A welding positioner has a tilting box beam on which two chuck heads slide. Design the beam's front plate. x and z run from the tilt axis.

- Behind it, two level webs, 20 mm thick with outer faces 660 mm apart, run from x = -2,000 to 2,000. Away from its open ends, the box can't be reached from inside.
- Seats for the heads' rails are welded on at z = ±290, from x = ±497 to ±1,930.
- Feed bearings: four M12 each, at x = ±1,915 and ±1,965, z = ±58.
- End stops: four M20 each, at x = ±317 and ±421, z = 175 and 245.
- A fitter must reach leads at the centre by hand. A 440 mm cover closes the opening, with 12 M10 on a 400 mm circle.
- Each head weighs 22 kN with its share of the work, up to 1.4 m out, and tips forward with 33 kN m.
- 200 a year.

The heads' tipping turns into 33 kN m / 0.58 m = 57 kN, pulling at the upper rail and pushing at the lower. Each rail line lies only 30 mm from the middle of a web, so the pull goes almost straight into the web and bends the plate little.

The plate is 20 mm S355, 4,000 x 690 mm, laser cut. It stands 15 mm past each web, which leaves a ledge for the fillet weld. A head at its outer end bends the beam with 22 kN x 1.4 m = 31 kN m at the middle. The front plate alone would take that at 23 MPa, even with the window there.

Nuts can't be held deep inside the box, so every hole is tapped through the plate. 20 mm gives the M20 bolts a thread as long as their diameter. The holes are drilled in a jig. A 360 mm window in the middle lets a hand and a lead through, inside the cover's screws.

The model, in FreeCAD:

```python
"""The tilting beam's front plate, drawn flat: x is the brief's x, y is the brief's z, and z runs from the plate's back, on the webs, to its front.

The sizes of gears, pulleys, pins and their seats belong to other parts and don't shape this plate.
"""

import math
import FreeCAD as App
import Part
from FreeCAD import Vector


def polar(radius, angle):
    return radius * math.cos(math.radians(angle)), radius * math.sin(math.radians(angle))


def circle_of(count, diameter, start=0):
    return tuple(polar(diameter / 2, start + k * 360 / count) for k in range(count))


def grid(us, vs):
    return tuple((u, v) for u in us for v in vs)


def corners(u, v):
    return grid((-u, u), (-v, v))


THICK = 20
CRADLE_HALF = 2000
CRADLE_HIGH = 345
STOP_X = 369
STOP_Z = 210
STOP_BOLTS = corners(52, 35)
FEED_BEARING_X = 1895
FEED_BEARING_SCREWS = grid((20, 70), (-58, 58))
CRADLE_FRONT_HOLES = {"cover screws": (circle_of(12, 400), 10),
                      "stop bolts": ([(x + u, STOP_Z + v) for x in (-STOP_X, STOP_X) for u, v in STOP_BOLTS], 20),
                      "feed screws": ([(way * (FEED_BEARING_X + u), v) for way in (-1, 1) for u, v in FEED_BEARING_SCREWS], 12)}
windows = [(0, 0, 360)]

plate = Part.makeBox(2 * CRADLE_HALF, 2 * CRADLE_HIGH, THICK, Vector(-CRADLE_HALF, -CRADLE_HIGH, 0))
cuts = [Part.makeCylinder(d / 2, THICK, Vector(x, y, 0)) for x, y, d in windows]
for at, d in CRADLE_FRONT_HOLES.values():
    cuts += [Part.makeCylinder(d / 2, THICK, Vector(u, v, 0)) for u, v in at]

result = plate.cut(cuts)
Part.show(result)
```
